- Function: toothed segment on the back of a curved aluminium arc, by which a fixed pinion turns the arc from -45° to 50°.
- Datum: the arc's axis; z = 0 at one side of the segment.
- Seat: land of 786 mm radius from z = -1 to 44, with at least 34 mm of solid aluminium below it from z = 9 to 42.
- Pinion: module 6, 19 teeth, axis at 858 mm, at angle 0; its teeth cover z = 0 to 27.
- Two inductive switches beside z = 0, at radius 795 mm and fixed angles of 9.65° and -7.91°, must be uncovered at 50.35° and -45.35° of travel.
- A cover leaves room up to radius 810 mm.
- Peak torque 1,500 Nm, reversing. Light grease.
- One per machine, 150 a year.

The centre distance fixes a full ring of 2 x 858 / 6 - 19 = 267 teeth. I need only 84 of them, from -53.3° to 60.0°. The segment's own ends then uncover the two switches, and no separate flags are needed.

Peak tooth force is 1,500 / 0.801 = 1.9 kN. Over 27 mm of face that bends a tooth with about 25 MPa, so C45 with induction-hardened teeth is ample.

The segment is 44 mm wide, wider than the pinion's track. Twelve M6 countersunk screws sit in tooth gaps at z = 34.5, in 15 mm recesses that start where the track ends. They may cut into the flanks there without harm. The tips reach 807 mm, 3 mm inside the cover.

Flat bar is rolled to the radius and drilled. It is then screwed to a drum of the arc's radius, so the hob cuts it like a full wheel.

CAD program (CadQuery, mm):

```python
"""Arc gear. A segment about the arc's axis; the pinion's track begins at z = 0."""

import math
import cadquery as cq


def polar(radius, angle):
    return radius * math.cos(math.radians(angle)), radius * math.sin(math.radians(angle))


CLEAR = {3: 3.4, 4: 4.5, 5: 5.5, 6: 6.6, 8: 9, 10: 11, 12: 13.5, 16: 17.5, 20: 22}  # ISO 273, medium
SINK_R = 1.12  # ISO 10642: the head's radius, in thread diameters
BACKLASH = 0.12
LAND_R = 786
ARC_MODULE, ARC_GEAR_TEETH, ARC_GEAR_SPAN = 6, 267, (-39, 44)  # of a full ring; the segment's first and last tooth
ARC_GEAR_WIDTH = 44
ARC_GEAR_SINK = (15, 793)
ARC_GEAR_SCREW_Z = 34.5
ARC_GEAR_ANGLES = tuple((k + side) * 360 / ARC_GEAR_TEETH for k, side in zip(ARC_GEAR_SPAN, (-0.5, 0.5)))
ARC_GEAR_SCREWS = [(k + 0.5) * 360 / ARC_GEAR_TEETH for k in range(ARC_GEAR_SPAN[0] + 3, ARC_GEAR_SPAN[1], 7)]  # M6, in every seventh gap


def gear_outline(module, teeth, span, land, ends):
    """Involute teeth of 20 degrees, numbered from +x, on a rim that reaches in to the land."""
    pitch_r = module * teeth / 2
    base, root, tip = pitch_r * math.cos(math.radians(20)), pitch_r - 1.25 * module, pitch_r + module

    def involute(r):
        t = math.acos(base / r)
        return math.tan(t) - t

    def half(r):
        return math.degrees((math.pi * module / 2 - BACKLASH) / 2 / pitch_r + involute(pitch_r) - involute(r))

    radii = [root + (tip - root) * t for t in (0, 0.1, 0.3, 0.6, 1)]
    start, end = ends
    outline = cq.Workplane("XY").moveTo(*polar(land, start)).lineTo(*polar(root, start))
    last = start
    for k in range(span[0], span[1] + 1):
        a = k * 360 / teeth
        foot = a - half(root)
        rising = [polar(r, a - half(r)) for r in radii]
        falling = [polar(r, a + half(r)) for r in reversed(radii)]
        outline = (
            outline.threePointArc(polar(root, (last + foot) / 2), rising[0])
            .spline(rising[1:], includeCurrent=True)
            .threePointArc(polar(tip, a), falling[0])
            .spline(falling[1:], includeCurrent=True)
        )
        last = a + half(root)
    return (
        outline.threePointArc(polar(root, (last + end) / 2), polar(root, end))
        .lineTo(*polar(land, end))
        .threePointArc(polar(land, (start + end) / 2), polar(land, start))
        .close()
    )


d, seat = ARC_GEAR_SINK
# The profile is (height, radius) about the screw's axis, which lies along +x
hole = (
    cq.Workplane("XZ", origin=(seat, 0, ARC_GEAR_SCREW_Z))
    .polyline([
        (LAND_R - seat - 1, 0),
        (LAND_R - seat - 1, CLEAR[6] / 2),
        (CLEAR[6] / 2 - SINK_R * 6 - 0.05, CLEAR[6] / 2),
        (d / 2 - SINK_R * 6 - 0.05, d / 2),
        (3 * ARC_MODULE, d / 2),
        (3 * ARC_MODULE, 0),
    ])
    .close()
    .revolve(360, (0, 0, 0), (1, 0, 0))
)

gear = gear_outline(ARC_MODULE, ARC_GEAR_TEETH, ARC_GEAR_SPAN, LAND_R, ARC_GEAR_ANGLES).extrude(ARC_GEAR_WIDTH)
for angle in ARC_GEAR_SCREWS:
    gear = gear.cut(hole.rotate((0, 0, 0), (0, 0, 1), angle))

result = gear
```
